- Carries a belt pulley's torque into a strain wave reducer in a robot joint. Heights are from the reducer's mounting face, outward positive.
- Inner bearing, 6 × 13 × 5 mm: −17 to −12.
- Wave generator, 8 mm bore with a 2 mm keyway: hub from −8 to 2.5.
- Outer bearing, 8 × 16 × 4 mm: 3.5 to 7.5.
- Lip seal for an 8 mm shaft: 8 to 11, with grease inside it.
- Pulley, 6 mm bore with a 2 mm keyway: hub from 11.5 to 25, belt centred at 20.5.
- Both keys are 2 × 2 × 10 mm.
- Peak torque 0.82 N m, belt pull up to 100 N, 2,400 rpm.
- Two joints use it: 1,600 a year.

Each bearing and hub on this shaft needs a shoulder to stop on, and nothing may be larger than what slides over it. So it steps from 6 mm at the inner bearing to 8 mm, then to a 10 mm collar 1 mm wide, back to 8 mm and down to 6 mm for the pulley. The collar locates the wave generator on one side and the outer bearing on the other. Total length is 42 mm.

The weak place is the pulley's keyway. It is 1.2 mm deep and leaves 4.8 mm of the 6 mm. Its inner end is 8 mm from the belt's middle, so 100 N bends it with 0.8 N m, about 75 MPa if I count only a 4.8 mm round. The torque adds some 38 MPa of shear. C45 carries both.

The shaft is turned from both ends and the keyways are milled. The seats for bearings, seal and wave generator are then ground. An undercut 1 mm wide and 0.1 mm deep at each of their shoulders lets the wheel run out.

The part in CadQuery (millimetres):

```python
"""Arm input shaft."""

import cadquery as cq

INNER_D, INNER_W = 6, 5  # the 686 bearing's bore and width
SHAFT_D = 8
INNER_Z, OUTER_Z = -17, 3.5
SEAT_D, SEAT_Z, END = 6, 11.5, 25  # seat: the pulley's, from a shoulder at seat_z
COLLAR_W, UNDERCUT_W, UNDERCUT_DEPTH = 1, 1, 0.1  # an input shaft's collar; the grinding wheel's run-out at its shoulders
KEY_W = 2
KEY_L = 10
KEY_SEAT = 1.2
WAVE_SCREW_Z = -3
EDGE = 0.3

small, d, collar, seat = INNER_D / 2, SHAFT_D / 2, SHAFT_D * 1.25 / 2, SEAT_D / 2
inner_shoulder = INNER_Z + INNER_W
collar_z = OUTER_Z - COLLAR_W


def hub_seat(d, z):
    """The keyway by which a shaft drives a hub."""
    return (
        cq.Workplane("YZ", origin=(d / 2 - KEY_SEAT, 0, z))
        .slot2D(KEY_L, KEY_W, 90)
        .extrude(2 * KEY_SEAT)
    )


def undercut(d, z):
    """The grinding wheel's run-out, from z upward."""
    return (
        cq.Workplane("XY", origin=(0, 0, z))
        .circle(d)
        .circle(d / 2 - UNDERCUT_DEPTH)
        .extrude(UNDERCUT_W)
    )


# The half section (radius, z), with its outer corners chamfered
body = (
    cq.Workplane("XZ")
    .polyline([
        (0, INNER_Z),
        (small - EDGE, INNER_Z),
        (small, INNER_Z + EDGE),
        (small, inner_shoulder),
        (d - EDGE, inner_shoulder),
        (d, inner_shoulder + EDGE),
        (d, collar_z),
        (collar - EDGE, collar_z),
        (collar, collar_z + EDGE),
        (collar, OUTER_Z - EDGE),
        (collar - EDGE, OUTER_Z),
        (d, OUTER_Z),
        (d, SEAT_Z - EDGE),
        (d - EDGE, SEAT_Z),
        (seat, SEAT_Z),
        (seat, END - EDGE),
        (seat - EDGE, END),
        (0, END),
    ])
    .close()
    .revolve(360, (0, 0, 0), (0, 1, 0))
)

# Keyways of the wave generator and the pulley
body = body.cut(hub_seat(SHAFT_D, WAVE_SCREW_Z)).cut(hub_seat(SEAT_D, SEAT_Z + 6))

# Undercuts where the inner bearing, the wave generator, and the outer bearing with the seal meet their shoulders
result = (
    body
    .cut(undercut(INNER_D, inner_shoulder - UNDERCUT_W))
    .cut(undercut(SHAFT_D, collar_z - UNDERCUT_W))
    .cut(undercut(SHAFT_D, OUTER_Z))
)
```
